- Front door of a hired-out laser cabinet, opened often and not gently. 120 a year.
- Datum: the middle of the cabinet's front, on the ground.
- Opening to cover: 544 wide, from the floor plate's top at 91 mm, with a 1 mm washer on it, to the underside of a tab at 997. The cabinet's frame starts 22 mm behind the door's outer face.
- Pivots: 5 mm pins at x = −258, 10 mm behind the outer face. The lower one reaches up to 101 mm, the upper one down to 985.
- Lock: a barrel of 19.6 mm at x = 208, 585 mm up, with M4 screws 36 mm above and below.
- An M6 earth stud must be fitted near the hinge side, out of the way.
- Swing: past 180°, to lie back beside the cabinet.

A flat sheet of this size would flap, so the door is a tray: 2 mm DC01, 544 x 903 mm, laser cut and folded all round to 18 mm. That keeps it 4 mm clear of the frame behind. The corners stay open, which saves welding.

The upper and lower folds also carry the pivots, so no hinges are needed. Their holes are 5.3 mm and are drilled in line after folding, since two bends would otherwise put them out of line. The door weighs about 8 kg and pulls on the pins with only some 25 N.

The lock's 20 mm hole and its two screw holes are cut with the outline. The earth stud sits in the upper fold, hidden from the front. Powder coating is masked there. The weak spot is a hard push at the end of the swing, which levers on the thin folds at the pins; that has to be tested.

CAD program (CadQuery, mm):

```python
"""Door, from the middle of its outer face (543.5 above the ground): x to the right, y down, z into the cabinet."""

import cadquery as cq

CLEAR = {3: 3.4, 4: 4.5, 5: 5.5, 6: 6.6, 8: 9, 10: 11, 12: 13.5, 16: 18}
CAB_W = 544
CAB_LOW = 85
SHEET = 2
FLOOR_T = 6
DOOR_LOW = CAB_LOW + FLOOR_T + 1
DOOR_TOP = 995
DOOR_DEEP = 18
BEND_R = 2
STUD_D = 6
STUD_IN = 11
DOOR_STUD = -200
LOCK_AT = (208, 585)
LOCK_BOLTS = [(0, -36), (0, 36)]
PIVOT = (-258, 10)
PIVOT_D = 5


def shifted(spots, x, y):
    return [(a + x, b + y) for a, b in spots]


def channel(wide, long, deep, thickness):
    """A sheet along y with both its long edges bent up."""
    base = (True, True, False)
    inside = (
        cq.Workplane("XY", origin=(0, 0, thickness))
        .box(wide - 2 * thickness, long, deep, centered=base)
        .edges("|Y and <Z")
        .fillet(BEND_R)
    )
    return (
        cq.Workplane("XY")
        .box(wide, long, deep, centered=base)
        .edges("|Y and <Z")
        .fillet(BEND_R + thickness)
        .cut(inside)
    )


DOOR_UP, DOOR_H = (DOOR_LOW + DOOR_TOP) / 2, DOOR_TOP - DOOR_LOW
SETBACK = BEND_R + SHEET
FLAT_W, FLAT_H = CAB_W - 2 * SETBACK, DOOR_H - 2 * SETBACK

# flanges all round, with open corners
sides = channel(CAB_W, FLAT_H - 4 * SHEET, DOOR_DEEP, SHEET)
ends = channel(DOOR_H, FLAT_W - 4 * SHEET, DOOR_DEEP, SHEET).rotate((0, 0, 0), (0, 0, 1), 90)
door = cq.Workplane("XY").rect(FLAT_W, FLAT_H).extrude(SHEET).union(sides).union(ends)

lock = (LOCK_AT[0], DOOR_UP - LOCK_AT[1])
door = door.cut(cq.Workplane("XY").center(*lock).circle(20 / 2).extrude(SHEET))
door = door.cut(
    cq.Workplane("XY").pushPoints(shifted(LOCK_BOLTS, *lock)).circle(CLEAR[4] / 2).extrude(SHEET)
)
door = door.cut(
    cq.Workplane("XZ", origin=(PIVOT[0], DOOR_H / 2, PIVOT[1])).circle((PIVOT_D + 0.3) / 2).extrude(DOOR_H)
)
door = door.cut(
    cq.Workplane("XZ", origin=(DOOR_STUD, -DOOR_H / 2, STUD_IN)).circle(STUD_D / 2).extrude(-SHEET)
)

result = door
```
